In the hip of a powered children's exoskeleton the thigh turns in two 20 × 32 × 7 mm bearings, and this part holds one of them against a 5 mm side plate with a 27 mm centre hole. About the hip axis, with 0° at the middle of the thigh's travel, the plate has M3 clearance holes at 110, 180 and 250° and 4 mm dowel holes at 90 and 270°, all on a 52 mm circle. The thigh turns 9 mm from the plate and carries a 5 mm pin at 24 mm radius, which must be stopped 67.5° either side of the middle; the bearing brings up to 1.9 kN and the pin 0.6 kN, nothing may reach beyond 34 mm from the axis, and we need 120 a year.

With 9 mm between plate and thigh, I make a disc 8 mm thick: a 7 mm bearing seat and a 1 mm lip. The seat opens toward the plate, whose smaller hole then shuts the bearing in without a retaining ring.

The stop is a slot through the same disc, 5.6 mm wide and 133.6° long between centres. It leaves 5.2 mm of metal to the bearing seat and 6.2 mm to the rim at 66 mm diameter. The 5 mm pin has 0.3 mm of play at each end, so a slot of the full 135° would stop it at 68.2°, 0.7° late; the shorter one stops it at 67.5°. Screws and dowels share the other half of the disc. The two dowels take the bearing's load in shear, 1,900 / 25 = 76 MPa. The stop pin's push and twist add up to (600 / 2 + 600 × 24 / 52) / 12.6 = 46 MPa. That makes 122 MPa at most, which hardened dowels bear easily, so the three M3 screws only clamp. Between the screws two slots, 10.5 mm wide, lighten the disc and leave walls of at least 2.3 mm.

It is 7075, and every feature can be milled from one side, which keeps the seat, slot and dowel holes true to each other.

The part in CadQuery (millimetres):

```python
"""Bearing cheek."""

import math
import cadquery as cq

HIP_RANGE = (-21, 108)
OVERTRAVEL = 3  # the hard stops of hip and knee lie this far beyond the controller's limits
LEAD_IN = 0.4
PRESS = 0.02
SEAT = 0.008  # interference of a bearing's rings: m5 on shafts, N7 in bores
LOCATOR_D, STOP_TRACK = 4, 5.6  # dowels that take the shear off screws; the slot that a stop pin runs in
BEARING_CHEEK_R, BEARING_CHEEK_T, CHEEK_CIRCLE, CHEEK_ANGLES, CHEEK_PIN_ANGLES, STOP_R = 33, 8, 52, (110, 180, 250), (90, 270), 24
CHEEK_VOID_W, CHEEK_VOID_ANGLES = 10.5, (130.5, 159.5)  # two slots lighten the cheek between its screws
STOP_PIN_D = 5
STOP_SPAN = HIP_RANGE[1] - HIP_RANGE[0] + 2 * OVERTRAVEL - math.degrees((STOP_TRACK - STOP_PIN_D) / STOP_R)  # between the slot's end centres, less the pin's play at both ends


def polar(radius, angle, centre=(0, 0)):
    return centre[0] + radius * math.cos(math.radians(angle)), centre[1] + radius * math.sin(math.radians(angle))


CHEEK_PINS = [polar(CHEEK_CIRCLE / 2, angle) for angle in CHEEK_PIN_ANGLES]

part = (
    cq.Workplane("XY")
    .circle(BEARING_CHEEK_R)
    .extrude(BEARING_CHEEK_T)
    .faces(">Z")
    .workplane()
    .cboreHole(28, 32 - SEAT, BEARING_CHEEK_T - 1)  # bearing 6804
    .faces(">Z")
    .edges(cq.selectors.RadiusNthSelector(0))
    .chamfer(LEAD_IN)
)

# the stop pin's track
end = STOP_SPAN / 2
inner, outer = STOP_R - STOP_TRACK / 2, STOP_R + STOP_TRACK / 2
track = (
    cq.Workplane("XY")
    .moveTo(*polar(outer, -end))
    .threePointArc((outer, 0), polar(outer, end))
    .threePointArc(polar(STOP_TRACK / 2, end + 90, polar(STOP_R, end)), polar(inner, end))
    .threePointArc((inner, 0), polar(inner, -end))
    .threePointArc(polar(STOP_TRACK / 2, -end - 90, polar(STOP_R, -end)), polar(outer, -end))
    .close()
    .extrude(BEARING_CHEEK_T)
)
part = part.cut(track)

part = (
    part.faces(">Z")
    .workplane(origin=(0, 0, BEARING_CHEEK_T))
    .pushPoints([polar(CHEEK_CIRCLE / 2, angle) for angle in CHEEK_ANGLES])
    .hole(3)
)

void_middle = sum(CHEEK_VOID_ANGLES) / 2
void_half = math.radians(CHEEK_VOID_ANGLES[1] - CHEEK_VOID_ANGLES[0]) / 2
void_length = 2 * (STOP_R + 0.5) * math.sin(void_half) + CHEEK_VOID_W
for side in (1, -1):
    void = (
        cq.Workplane("XY")
        .center(*polar((STOP_R + 0.5) * math.cos(void_half), side * void_middle))
        .slot2D(void_length, CHEEK_VOID_W, side * void_middle + 90)
        .extrude(BEARING_CHEEK_T)
    )
    part = part.cut(void)

result = (
    part.faces(">Z")
    .workplane(origin=(0, 0, BEARING_CHEEK_T))
    .pushPoints(CHEEK_PINS)
    .cskHole(LOCATOR_D - PRESS, LOCATOR_D - PRESS + 2 * LEAD_IN, 90)
)
```
